Paper rolls are changed through an opening in the top of an instrument's console, and this piece closes it. Sizes are in mm from the opening's centre.
- Opening: 122 wide, 56 deep, corner radius 2.5, in a 4 mm ABS top. The lid should lie flush.
- A ledge level with the top's underside carries it: 6 wide at both ends, except from 11 in front to 19 behind, and 4 wide along the rear.
- In front, the opening joins a paper slot 102 wide and 16 deep, which must stay free. A tear bar 96 wide lies along the slot's front; its teeth point toward the opening and end 12.7 before it.
- The paper roll's top is 6 below the ledge's upper face.
- It lifts off by hand, without tools or hinges.
- Load: its own weight and a finger.
- 150 a year.

Nothing here asks for more than a flat plate. ABS sheet of 4 mm, the thickness of the console's top, lies flush on the ledge and matches the plastic round it. It is routed from the sheet in one setting and needs no tool of its own; a laser would melt the edges and give off toxic fumes. A 2 mm cutter leaves radii of 1 mm in the notches' inner corners, where nothing has to fit.

The lid measures 121 x 55 mm, which leaves 0.5 mm all round: enough to drop in by hand, and little enough to keep it from wandering. Corners of 2.5 mm follow the opening.

It rests on the ledge at its corners and along the rear, and its weight alone holds it. The front edge borders the paper slot, so a fingertip can reach under it there and lift. The tear bar's teeth stand 13.2 mm from the lid's edge: room for a fingertip, but they can scratch a careless one. With the roll 6 mm lower, the flat underside needs no relief.

The front edge has two notches, 5 wide and 3 mm deep, 96 mm apart, and there is a 3 mm hole near the rear.

The part in CadQuery (millimetres):

```python
"""Printer lid."""

import cadquery as cq

WALL = 4
LID = (122, 56)
LID_NOTCH, LID_NOTCH_PITCH = (5, 3), 96


def plate(size, radius, places=(), d=0):
    """A flat rounded plate on z = 0, with holes of one size."""
    flat = (
        cq.Workplane("XY")
        .rect(size[0], size[1])
        .extrude(size[2])
        .edges("|Z")
        .fillet(radius)
    )
    if places:
        holes = cq.Workplane("XY").pushPoints(places).circle(d / 2).extrude(size[2])
        flat = flat.cut(holes)
    return flat


notches = (
    cq.Workplane("XY", origin=(0, (1 - LID[1]) / 2, 0))
    .rarray(LID_NOTCH_PITCH, 1, 2, 1)
    .rect(LID_NOTCH[0], 2 * LID_NOTCH[1])
    .extrude(WALL)
)

lid = plate((LID[0] - 1, LID[1] - 1, WALL), 2.5, [(0, 20)], 3).cut(notches)

result = lid
```
